Fitters reach into a hollow machine column through an opening in its rear wall. In use the opening must be shut against wood dust and hands.

- Opening: 260 mm wide and 160 mm high, corners rounded by 15 mm, in a flat painted steel wall.
- Four M6 threads in the wall, at ±145 mm across and ±70 mm up and down from the opening's middle.
- Someone may lean on it with 300 N.
- It comes off for service with a hand tool, and lies in reach of passing sleeves.
- 60 a year.

A flat lid laid over the opening is enough, as the wall is flat and the threads are given. It is laser cut from 4 mm S235, holes included, and needs no bending.

At 320 by 200 mm it laps the opening by 30 mm at the sides and 20 mm above and below. That covers the gap against dust and leaves 15 mm from a screw's centre to the lid's side edge. The corners are rounded by 8 mm so that they do not catch a sleeve.

The four holes are 6.6 mm, which gives M6 screws some play against the threads in the wall. Under 300 N in the middle, a 4 mm plate over this opening bends about 0.1 mm, so it needs no folded rim.

The part in build123d (millimetres):

```python
"""Hatch lid."""

from math import acos, sin, tan
from build123d import *

BACK = (0, 1, 0)
CUT = Mode.SUBTRACT
CLEAR = {3: 3.4, 4: 4.5, 5: 5.5, 6: 6.6, 8: 9, 10: 11, 12: 13.5, 16: 17.5, 20: 22}
HATCH_SCREWS = [(x, z) for x in (-145, 145) for z in (-70, 70)]


def facing(at, way):
    return Plane(origin=at, z_dir=way)


def oblong(u0, u1, v0, v1, r=0):
    return [(u0, v0, r), (u1, v0, r), (u1, v1, r), (u0, v1, r)]


def on_y(y):
    """Sketch plane with x and z, whose normal points to the front."""
    return Plane.XZ.offset(-y)


def outline(corners):
    """A face through corners (u, v) or (u, v, radius)."""
    spots, ends, edges = [Vector(*c[:2]) for c in corners], [], []
    for k, (c, p) in enumerate(zip(corners, spots)):
        a, b = (spots[k - 1] - p).normalized(), (spots[(k + 1) % len(spots)] - p).normalized()
        r, half = c[2] if len(c) > 2 else 0, acos(max(-1, min(1, a.dot(b)))) / 2
        ends.append((p + a * (r / tan(half)), p + (a + b).normalized() * (r / sin(half) - r), p + b * (r / tan(half))) if r else (p, None, p))
    for (start, middle, end), after in zip(ends, ends[1:] + ends[:1]):
        if middle is not None:
            edges.append(Edge.make_three_point_arc(start, middle, end))
        if (after[0] - end).length > 1e-6:
            edges.append(Edge.make_line(end, after[0]))
    return Face(Wire(edges))


def plate(plane, corners, thickness, mode=Mode.ADD):
    extrude(plane * outline(corners), amount=thickness, dir=plane.z_dir, mode=mode)


def rods(points, way, d, length, mode=Mode.ADD):
    add([Solid.make_cylinder(d / 2, length, facing(p, way)) for p in points], mode=mode)


with BuildPart() as p:
    plate(on_y(4), oblong(-160, 160, -100, 100, 8), 4)
    rods([(x, 0, z) for x, z in HATCH_SCREWS], BACK, CLEAR[6], 4, CUT)

result = p.part
```
